Each digit's cuff on a hand exoskeleton hangs from a flat link, and this part connects the two. The link has a 1.6 mm slot whose middle line runs 3.6 mm from its lower edge and rises 17° over the cuff's bed. A bent-wire bail of 1.2 mm wire hooks into the slot; its legs leave 4.2 mm between them and its cross bar lies 8 mm below the slot's middle. The cuff turns on a 2.5 mm pin 36 mm below the slot, in a fork 4.8 mm wide whose floor lies 3.1 mm under the pin. The therapist must be able to slide the part along the slot and lock it from the front with a key, against up to 31 N. The cuff must swing 50° as the finger curls, drop no more than 25° the other way, and rock a little sideways. We use 100 a year.

The bail can do the clamping if something drives its bar downward. The bar sits in a slot in the hanger, and an M2.5 cone-point screw comes in from the front, 7 mm below the link's slot, just above the bar's centre. Its cone forces the bar down and so draws the hanger's flat top up against the link with about 150 N. With friction of 0.15 at hanger and bail, 2 × 150 × 0.15 = 45 N holds against 31 N.

The thickness is 4 mm: it passes between the bail's legs and leaves 0.4 mm a side in the fork. The top is about 10 mm wide, so it sits square on the link.

At the foot, a 3.1 mm eye hangs loosely on the 2.5 mm pin, which lets the cuff rock sideways. A toe beside the eye meets the fork's floor and stops the cuff at 25°. A loaded cuff draws the pin 0.3 mm down in the eye, so at 25° the toe reaches 3.1 + 0.3 = 3.4 mm from the eye's centre, measured square to the fork's floor. With a toe of 3.1 mm the loaded cuff would drop about 32°, 7° too far. With the pin in the middle of the eye, the cuff stops sooner, at about 18°. Aluminium holds the small thread, which is drilled and tapped in a jig after the outline is milled from 4 mm sheet.

The part in build123d (millimetres):

```python
"""Hanger. It is slid along the link to suit the finger, and locked from the front: its screw's cone forces the bail's bar down, and so draws the hanger's
flat top against the link with 150 N. Its toe stops the cuff before the finger is bent backward."""

import cmath
import math
from build123d import *

WRIST_ANGLE = 30
SLOT_W = 1.6
TIP_SLOT, TIP_HALF = ((-87.5, 15.2), (-109, -7.5)), 3.6
SET_SCREW = 2.5
BAIL_WIRE = 1.2
BAIL_SPLAY = 0.65
HANGER_T, HANGER_HEELS, HANGER_SLOT, HANGER_SCREW_AT = 4, (-5.3, 4.5), (6.2, 8.7), 7  # the bail draws a hanger against the link, inside the cuff's tower
CUFF_PIVOT, CUFF_PIN_D = (-0.5, -36), 2.5
HANGER_EYE = 3.1
CUFF_DROP, FORK_FLOOR = 25, 3.1  # with the pin drawn down in its eye, a cuff swings down this far, until its fork's floor, this far under the pin, meets the hanger's toe


def closed(edges):
    face = Face(Wire(edges))
    return face if face.normal_at().Z > 0 else -face


def belt(circles):
    """The face inside a belt laid anticlockwise round circles (x, y, r); it passes on the near side of those with a negative radius."""
    runs, edges = [], []
    for (x, y, r), (x2, y2, r2) in zip(circles, circles[1:] + circles[:1]):
        way = complex(x2 - x, y2 - y)
        out = -1j * way / abs(way) * cmath.exp(-1j * math.asin((r2 - r) / abs(way)))
        runs.append((complex(x, y) + r * out, complex(x2, y2) + r2 * out))
    for k, (x, y, r) in enumerate(circles):
        centre, a, (b, c) = complex(x, y), runs[k - 1][1], runs[k]
        wrap = cmath.phase((b - centre) / (a - centre)) % math.tau - (math.tau if r < 0 else 0)
        middle = centre + (a - centre) * cmath.exp(0.5j * wrap)
        edges += [Edge.make_three_point_arc(*[(p.real, p.imag) for p in (a, middle, b)]), Edge.make_line((b.real, b.imag), (c.real, c.imag))]
    return closed(edges)


def slot(a, b, width):
    return belt([(*a, width / 2), (*b, width / 2)])


def polar(radius, angle, centre=(0, 0)):
    return centre[0] + radius * math.cos(math.radians(angle)), centre[1] + radius * math.sin(math.radians(angle))


def sized(point, size):
    """A point or circle, scaled by the first number of size and turned about the origin by the second, in degrees."""
    z = complex(*point[:2]) * cmath.rect(size[0], math.radians(size[1]))
    return (z.real, z.imag, *[r * size[0] for r in point[2:]])


def heading(a, b):
    return math.degrees(math.atan2(b[1] - a[1], b[0] - a[0]))


def bore(place, d, start, end):
    """A cylinder along the z of a place."""
    return place * Pos(0, 0, start) * Solid.make_cylinder(d / 2, end - start)


SLOT_RISE = heading(*TIP_SLOT[::-1]) - WRIST_ANGLE  # of a slot over its cuff


def under_link(along, below):
    """In a cuff's frame: along the slot from the bail's front hook, and below its middle."""
    return polar(below, SLOT_RISE - 90, polar(along, SLOT_RISE))


BAR_SLOT = BAIL_SPLAY - (SLOT_W - BAIL_WIRE) / 2 + 0.02  # the screw holds the bail's bar against this slot's rear flank


def hanger_screw_place(along):
    """On the axis of a hanger's screw; z points at the key."""
    return Pos(*under_link(along, HANGER_SCREW_AT), HANGER_T / 2) * Rot(0, 0, SLOT_RISE) * Rot(0, -90, 0)


def hanger_face():
    play = (HANGER_EYE - CUFF_PIN_D) / 2  # a loaded cuff's pin lies this far below the middle of the eye
    corner, (x, y), (front, rear) = 0.6, sized((-2.5, 1 - FORK_FLOOR - play), (1, -CUFF_DROP)), HANGER_HEELS
    head = [(1.5, 10, 1.2), (rear - corner, TIP_HALF + corner, corner), (front + corner, TIP_HALF + corner, corner), (front - 2, 9.5, -2)]
    with BuildSketch() as face:
        add(belt([*[(*under_link(along, below), r) for along, below, r in head], (CUFF_PIVOT[0] + x, CUFF_PIVOT[1] + y, 1), (*CUFF_PIVOT, 2.6), (4.3, -28, -5)]))
        add(slot(*[under_link(BAR_SLOT, below) for below in HANGER_SLOT], SLOT_W), mode=Mode.SUBTRACT)
        with Locations(CUFF_PIVOT):
            Circle(HANGER_EYE / 2, mode=Mode.SUBTRACT)
    return face.sketch.face()


with BuildPart() as hanger:
    with BuildSketch():
        add(hanger_face())
    extrude(amount=HANGER_T)
    add(bore(hanger_screw_place(BAR_SLOT), SET_SCREW, 0, 1 - HANGER_HEELS[0]), mode=Mode.SUBTRACT)

result = hanger.part
```
